- Backs a whip aerial's connector under the thin plastic deck of a UAV's tail boom.
- 24 a year, two per aircraft.
- The deck has a glued seam on its centreline and falls away 2° to each side. Skin and the 20 mm wide seam tape behind it are 1.7 mm thick together.
- Connector: 6.35 mm thread, 14 mm long, above a hexagon of 8 mm across flats. It comes from inside, square to the deck on the centreline. At least 7 mm of thread must stand above the deck for nut and aerial.
- Load: a 10 N knock at the tip of a 168 mm whip, so 1.7 N m in any direction.
- Glued in before the boom is closed; it can't be reached later.

The thin skin would flex and crack round a single nut, so the block spreads the knock over a larger glued area. It is 30 mm along the boom and 15 mm across, which stays within the tape's width. Sideways, the bond's edge sees 1,700 / (30 × 15² / 6) = 1.5 MPa.

The skin beside the block is too weak alone. Just past the tape it is bare ABS, 1.3 mm thick. With the block taken as a disc of the same area, 12 mm in radius, the knock bends the skin there by about 16 N mm per mm of width: 16 × 6 / 1.3² = 57 MPa, and ABS yields at about 40. So the fuselage's designer is asked for a 60 mm square of glass cloth in epoxy, 0.6 mm thick and with an 8 mm hole for the thread, between tape and block. It goes in with the tape, and is bonded to the skin on both sides of the seam as the boom is closed. It brings the skin down to 16 × 6 / 1.9² = 27 MPa, even if the cloth is counted as no stiffer than ABS.

The thread sets the depth. Skin, tape and cloth are 1.7 + 0.6 = 2.3 mm thick, and the block is 4.4 mm deep, so 14 − 2.3 − 4.4 = 7.3 mm stands outside; a 5 mm block would leave only 6.7 mm.

Its top is a shallow roof of 2° each way, which beds on both sides of the seam with an even glue line. That odd face and the small number favour sintered nylon, which needs no tool. A plain 6.6 mm hole passes the thread. The hexagon is glued underneath, so it can't turn when the aerial is screwed on.

The model, in FreeCAD:

```python
"""Aerial block."""

import math
import FreeCAD as App
import Part
from FreeCAD import Vector

CROWN = 2  # deck and belly fall away from the seam, as draft
WHIP_SEAT = 6.6
WHIP_BLOCK = (30, 15, 4.4)  # the depth leaves 7.3 of the thread outside, with 0.6 of glass cloth over the block


def tan(angle):
    return math.tan(math.radians(angle))


def rod(a, b, d):
    """A round bar from a to b."""
    a, b = Vector(a), Vector(b)
    return Part.makeCylinder(d / 2, (b - a).Length, a, b - a)


length, width, depth = WHIP_BLOCK
points = [Vector(-length / 2, 0, 0)]
for s, z in ((-1, -width / 2 * tan(CROWN)), (-1, -depth), (1, -depth), (1, -width / 2 * tan(CROWN))):
    points.append(Vector(-length / 2, s * width / 2, z))
profile = Part.Face(Part.makePolygon(points + points[:1]))
seat = profile.extrude(Vector(length, 0, 0))
seat = seat.cut(rod((0, 0, 1), (0, 0, -depth), WHIP_SEAT))

result = seat
Part.show(result)
```
